**Cable sleeve between a forearm controller and a flexible wrist bellows**

- Datum: centre of the bellows end; X points to the hand.
- Controller case: its end wall lies from x −23 to −24.4, with an opening 24.4 mm wide from z −4 to 3.9. The case splits at z −4, so the sleeve can be trapped in it.
- Bellows: a soft neck 1 mm thick and 3.5 mm long enters the sleeve. A ring 28.5 × 7.1 mm, corner radius 2.25 mm, inside the neck must squeeze it to 0.75 mm.
- Leads: seven, 1.1 mm thick. As the wrist moves they need up to 24 mm more length or 17 mm less, and this slack must lie in the sleeve.
- A rubber block 27 × 5.6 × 3 mm, corner radius 1.5 mm, holds the leads at the controller end.
- Room: 34 × 12 mm in section.
- Worn on the arm, dry, with knocks and light tugs.
- 200 a year.

The slack decides the inside. The sleeve is 32 × 10.6 mm outside with a 1 mm wall, which leaves a chamber 30 × 8.6 mm and 14.3 mm long for most of the leads' meander, which opens and closes as the wrist bends; its last bend lies in the mouth.

The same 30 × 8.6 mm section forms the mouth. Round the 28.5 × 7.1 mm ring it leaves 0.75 mm, as the bellows neck needs. An inner rib 1.2 mm thick stops the neck at 3.5 mm and keeps it out of the chamber.

At the other end the bore narrows to 27 × 5.6 mm for the rubber block. Beyond it a neck 24 × 7.4 mm passes the case wall, and a flange 27.2 mm wide stands behind it. Between flange and sleeve there is 1.7 mm for a 1.4 mm wall, so closing the case traps the cuff without a screw.

A chamber wider than both its openings would need a split or collapsing core in a mould. Sintered PA12 makes it in one piece, and the powder comes out through the ends.

The part in OpenSCAD (millimetres):

```openscad
// Cable sleeve. A flange behind the controller case's end wall holds it; the leads' slack lies inside it.

$fn = 96;

CUFF_H = 10.6;
CUFF_R = 4;
SLEEVE_W = 32;
SLEEVE_L = 23;
SLEEVE_WALL = 1;
CUFF_BORE = 2.5;
NECK_L = 3.5;
GROMMET_L = 3;
GROMMET_X = -20.5;
POD_WALL = 1.4;
eps = 0.01;

module oblong(width, height, r = 0) {
    offset(r = r)
        square([width - 2 * r, height - 2 * r], center = true);
}

// Extrudes a (y, z) profile over a span of the x axis.
module prism(span) {
    translate([span[0], 0, 0])
        rotate([90, 0, 90])
            linear_extrude(span[1] - span[0])
                children();
}

module flat_tube(width, height, inset = 0) {
    oblong(width - 2 * inset, height - 2 * inset, CUFF_R - inset);
}

module cuff() {
    difference() {
        union() {
            prism([-SLEEVE_L + 0.1, 0]) flat_tube(SLEEVE_W, CUFF_H);
            prism([-SLEEVE_L - POD_WALL - 0.2 - eps, -SLEEVE_L + 1]) square([24, 7.4], center = true);
            prism([-SLEEVE_L - POD_WALL - 1.6, -SLEEVE_L - POD_WALL - 0.2]) square([27.2, 7.4], center = true);
        }
        prism([GROMMET_X - GROMMET_L / 2, eps]) flat_tube(SLEEVE_W, CUFF_H, CUFF_BORE);
        prism([GROMMET_X + GROMMET_L / 2, -NECK_L - 1.2]) flat_tube(SLEEVE_W, CUFF_H, SLEEVE_WALL);
        prism([-NECK_L, eps]) flat_tube(SLEEVE_W, CUFF_H, SLEEVE_WALL);
        prism([-30, 30]) oblong(21.6, 5.4, 1);
    }
}

cuff();
```
